This cover closes the rear of an oil-filled gearbox in a robot's elbow. A hollow spindle of 55 mm turns through it and ends 9 mm behind the gearbox face; a 55 × 68 × 7 mm lip seal keeps the oil in.

Take the spindle's axis and the gearbox face as datum. The face is an octagon, 176 mm across flats, round a cast opening of 146 mm. Eight M5 threads lie on a 168 mm circle, toward the corners. Inside, there is free depth of 35 mm.

A cable bracket is screwed to the outside with two M5 screws, at 62.1 mm left and 22.4 mm up, and at 35.9 mm left and 40.8 mm up. It takes light cable pull only. Oil must not find a way out along these screws. 200 a year.

Two leaks have to be prevented: at the joint and through the bracket's threads.

For the joint, a groove 1.6 mm deep takes a 2 mm O-ring of 153 mm bore. It lies between the 146 mm opening and the screws, with metal on both sides.

The bracket's threads need more depth than the 8 mm plate has. A boss, 140 mm in diameter and 6 mm high, therefore stands into the opening. The threads end blind in it, with about 2 mm left under the drill's point.

The cover is milled from 6061 plate and painted; the shape is simple enough to need no pattern. Its octagon follows the gearbox. The seal sits in a 68 mm bore, 7 mm deep, with a 60 mm hole beyond for the spindle. Screw heads sink 5 mm, leaving 3 mm under them. The boss has 3 mm of play in the cast opening, so the seal centres the cover on the spindle before the screws are tightened.

The part in CadQuery (millimetres):

```python
"""Gearbox cover. The origin lies 250 mm below the spindle's axis and 80 mm behind the gearbox face; x points into the gearbox, z up, and y to the left as seen from outside."""

import math
import cadquery as cq

CENTRE = (0, 0)
DRILL_POINT = math.tan(math.radians(20))  # height over radius of a 140 degree point
LEAD_IN = 0.5  # chamfer on bores, pilots and shaft ends
O_RING_SUNK = 0.8  # the middle of a 2 mm cord below its face: squeezed by 20%


def polar(radius, angle, centre=CENTRE):
    return centre[0] + radius * math.cos(math.radians(angle)), centre[1] + radius * math.sin(math.radians(angle))


def circle_of(d, count, first=0.0, centre=CENTRE):
    return [polar(d / 2, first + 360 * k / count, centre) for k in range(count)]


ELBOW_OFFSET = 250
J4_AT = (0, ELBOW_OFFSET)
BRACKET_PITCH = 32
BRACKET_TOE = 20


def toe_spots(centre, turn=0):
    """The two screws of a cable bracket."""
    return [polar(side * BRACKET_PITCH / 2, turn + 90, polar(-BRACKET_TOE, turn, centre)) for side in (-1, 1)]


GEARBOX = 176
GEARBOX_REAR = 80
GEARBOX_ROOM = 146
COVER_THICK, COVER_SPOTS = 8, circle_of(168, 8, 22.5)
COVER_BOSS, COVER_INSIDE = GEARBOX_ROOM - 6, GEARBOX_REAR + 6  # keeps the bracket's threads out of the oil
COVER_FACE = GEARBOX_REAR - COVER_THICK
GROOVE_D = 153
SEAT_D, SEAT_FLOOR, BORE_D = 68, GEARBOX_REAR - 1, 60
ELBOW_BRACKET_TURN = 55
ELBOW_BRACKET_AT = polar(22, ELBOW_BRACKET_TURN - 90, polar(34, ELBOW_BRACKET_TURN, J4_AT))
THREAD_D, THREAD_CORE, THREAD_PITCH = 5, 4.2, 0.8
THREAD_END = GEARBOX_REAR + 0.5


def front(level):
    """A workplane across the spindle's axis, facing into the gearbox."""
    return cq.Workplane("YZ", origin=(level, 0, ELBOW_OFFSET))


def spin(section):
    """Revolves a half section (level, radius) about the x axis."""
    return cq.Workplane("XY").polyline(section).close().revolve(360, (0, 0), (1, 0))


# octagonal plate and the boss inside the gearbox
cover = (
    front(COVER_FACE)
    .polyline(circle_of(GEARBOX / math.cos(math.pi / 8), 8, 22.5))
    .close()
    .extrude(COVER_THICK)
    .edges("|X")
    .fillet(8)
    .union(front(GEARBOX_REAR).circle(COVER_BOSS / 2).extrude(COVER_INSIDE - GEARBOX_REAR))
)

# stepped bore with lead-ins
seat = spin([
    (COVER_FACE, 0),
    (COVER_FACE, SEAT_D / 2 + LEAD_IN),
    (COVER_FACE + LEAD_IN, SEAT_D / 2),
    (SEAT_FLOOR, SEAT_D / 2),
    (SEAT_FLOOR, BORE_D / 2 + LEAD_IN),
    (SEAT_FLOOR + LEAD_IN, BORE_D / 2),
    (COVER_INSIDE, BORE_D / 2),
    (COVER_INSIDE, 0),
])
cover = cover.cut(seat.translate((0, *J4_AT)))

# groove for an O-ring with a 2 mm cord
groove = (
    front(GEARBOX_REAR - 2 * O_RING_SUNK)
    .circle(GROOVE_D / 2 + 2.4)
    .circle(GROOVE_D / 2 - 0.4)
    .extrude(2 * O_RING_SUNK)
)
cover = cover.cut(groove)

# counterbored M5 screw holes, from outside
outside = cq.Workplane(cq.Plane(origin=(COVER_FACE, 0, ELBOW_OFFSET), xDir=(0, -1, 0), normal=(-1, 0, 0)))
cover = cover.copyWorkplane(outside).pushPoints(COVER_SPOTS).cboreHole(5.5, 10, COVER_THICK - 3)

# blind M5 threads for the cable bracket; the drill goes three pitches past the thread
drill_end = THREAD_END + 3 * THREAD_PITCH
thread = spin([
    (COVER_FACE, 0),
    (COVER_FACE, THREAD_D / 2),
    (THREAD_END, THREAD_D / 2),
    (THREAD_END, THREAD_CORE / 2),
    (drill_end, THREAD_CORE / 2),
    (drill_end + THREAD_CORE / 2 * DRILL_POINT, 0),
])
for y, z in toe_spots(ELBOW_BRACKET_AT, ELBOW_BRACKET_TURN + 180):
    cover = cover.cut(thread.translate((0, y, z)))

result = cover
```
